A walking robot's only power switch sits at the front of its body, between two decks. This part holds the switch upright and takes the push of a thumb, about 30 N.
- The decks are 1.6 mm thick with 32 mm between them.
- Each deck has two slots, 9 mm wide and 4.3 mm front to back with 1.5 mm corners, centred 13 mm either side of the middle.
- The switch goes midway between decks and slots. It has an M12 bush 8 mm long with a nut 2.5 mm thick, and a body 29 × 17.5 mm behind.
- Servos and leads leave 50 mm of width.
- No screw heads may stand out of the decks here.
- Three are needed a year.

The two decks can trap this part, so it needs no screws. It is a flat plate of 4 mm ABS, cut by laser in one pass.

The body is 44 × 31.7 mm, which leaves 0.3 mm between the decks so that it never props them apart. Two tabs at ±13 mm run the full 35.2 mm height and end flush with the decks' outer faces. They are 6 mm wide, the straight length of a 9 mm slot between its 1.5 mm corners. The 4 mm sheet has 0.3 mm of play in the 4.3 mm slot.

The switch hole is 12.2 mm for the M12 bush. Sheet and nut take 4 + 2.5 = 6.5 mm of the bush's 8 mm, so the nut has its full thread. A 30 N push at mid-height gives 15 N at each deck.

The model, in CadQuery:

```python
"""Switch panel, drawn lying flat: x runs across the robot, y up and z forward. The origin is the middle of its back face."""

import cadquery as cq

ABS_T, PLATE_T = 4, 1.6
AX_H = 32
WINDOW_R = 1
DECK_Z = AX_H / 2 + PLATE_T  # top of the top plate, from the body's middle
PANEL_W = 44
PANEL_TAB_X = 13
PANEL_TAB_W = 6
PANEL_PLAY = 0.3
SWITCH_HOLE = 12.2

tabs = (
    cq.Workplane("XY")
    .rarray(2 * PANEL_TAB_X, 1, 2, 1)
    .rect(PANEL_TAB_W, 2 * DECK_Z)
    .extrude(ABS_T)
    .edges("|Z")
    .fillet(0.5)
)

panel = (
    cq.Workplane("XY")
    .rect(PANEL_W, AX_H - PANEL_PLAY)
    .extrude(ABS_T)
    .edges("|Z")
    .fillet(WINDOW_R)
    .union(tabs)
    .faces(">Z")
    .workplane(origin=(0, 0, 0))
    .hole(SWITCH_HOLE)
)

result = panel
```
